Needed: the first gear of a spur train in the cheek of a robot's wrist. It meshes with a 39-tooth gear of module 2, with 20° teeth 16 mm wide, at a centre distance of 73 mm. It sits on a 17 mm shaft with a 5 mm key, against the inner ring of a ball bearing (17 × 35 × 10), and a circlip holds it 18 mm from that ring's face. The mating teeth begin 2 mm from the same face. It passes up to 14 N·m, turns at up to 4,800 rpm both ways, and runs in an oil bath. Two per robot make 2,000 a year.

The centre distance leaves 73 − 39 = 34 mm of pitch radius, so the gear has 34 teeth and a tip diameter of 72 mm. The teeth carry only 14 / 0.034 = 410 N. Speed is the harder demand: 68 mm at 4,800 rpm is 17 m/s, where poor flanks are loud and wear fast.

So the blank is turned from 16MnCr5, broached, hobbed and case-hardened. The bore is then ground, and the flanks are honed to ISO 1328 grade 5, which removes the distortion left by hardening.

The teeth are 16 mm wide, like their mate's, and start 2 mm from the bearing. In that gap stands a 25 mm hub. It touches only the bearing's inner ring and keeps the gear's disc off the outer one. On the other side the disc is flat and meets the circlip. The keyway runs right through, 2.3 mm deep, so that it can be broached. More than 20 mm of metal lies between it and the teeth's roots, so the disc needs no larger hub.

The model, in CadQuery:

```python
"""Cheek pinion."""

from math import acos, cos, degrees, pi, radians, sin, tan
import cadquery as cq


class Gear:
    def __init__(self, module, teeth, start, end):
        self.module = module
        self.teeth = teeth
        self.start = start
        self.end = end

    @property
    def tip(self):
        return self.module * (self.teeth + 2)


def polar(r, angle):
    return r * cos(radians(angle)), r * sin(radians(angle))


EDGE = 0.5  # chamfer of turned edges
BACKLASH = 0.08
SMALL_KEY = (5, 5, 16, 3, 2.3, 0.3)
SHAFT_D = 17
HUB_D = 25
CHEEK_PINION = Gear(2, 34, 2, 18)


def keyway(d, start, end, key=SMALL_KEY):
    """The keyway on the +x side of a bore."""
    return (
        cq.Workplane("XY", origin=(0, 0, start))
        .box(d / 2 + key[4], key[0], end - start, centered=(False, True, False))
    )


def flank(module, teeth):
    """(radius, half the tooth's angle) from root to tip of a 20 degree involute."""
    pitch = module * teeth / 2
    base = pitch * cos(radians(20))
    involute = lambda r: tan(acos(base / max(r, base))) - acos(base / max(r, base))
    half = (pi * module / 2 - BACKLASH) / 2 / pitch + involute(pitch)
    return [(r, degrees(half - involute(r))) for r in (pitch + module * k for k in (-1.25, -0.85, -0.45, 0, 0.5, 1))]


def tooth_gaps(gear):
    """The gaps of a spur gear; a tooth stands on +x."""
    side, pitch = flank(gear.module, gear.teeth), 360 / gear.teeth
    first = [polar(r, a) for r, a in side]
    second = [polar(r, pitch - a) for r, a in reversed(side)]
    cutter = (
        cq.Workplane("XY", origin=(0, 0, gear.start))
        .moveTo(*first[0])
        .spline(first[1:], includeCurrent=True)
        .lineTo(*polar(gear.tip / 2 + gear.module, pitch / 2))
        .lineTo(*second[0])
        .spline(second[1:], includeCurrent=True)
        .close()
        .extrude(gear.end - gear.start)
        .val()
    )
    return cq.Workplane("XY").polarArray(0, 0, 360, gear.teeth).eachpoint(lambda loc: cutter.moved(loc))


def wheel_blank(gear, bore, hub=HUB_D):
    """The turned blank with its hub and bore."""
    bore_r, hub_r, tip_r = bore / 2, hub / 2, gear.tip / 2
    return (
        cq.Workplane("XZ")
        .polyline([
            (bore_r + EDGE, 0),
            (hub_r - EDGE, 0),
            (hub_r, EDGE),
            (hub_r, gear.start),
            (tip_r - EDGE, gear.start),
            (tip_r, gear.start + EDGE),
            (tip_r, gear.end - EDGE),
            (tip_r - EDGE, gear.end),
            (bore_r + EDGE, gear.end),
            (bore_r, gear.end - EDGE),
            (bore_r, EDGE),
        ])
        .close()
        .revolve(360, (0, 0, 0), (0, 1, 0))
    )


def make_cheek_pinion():
    return (
        wheel_blank(CHEEK_PINION, SHAFT_D)
        .cut(keyway(SHAFT_D, 0, CHEEK_PINION.end))
        .cut(tooth_gaps(CHEEK_PINION))
    )


result = make_cheek_pinion()
```
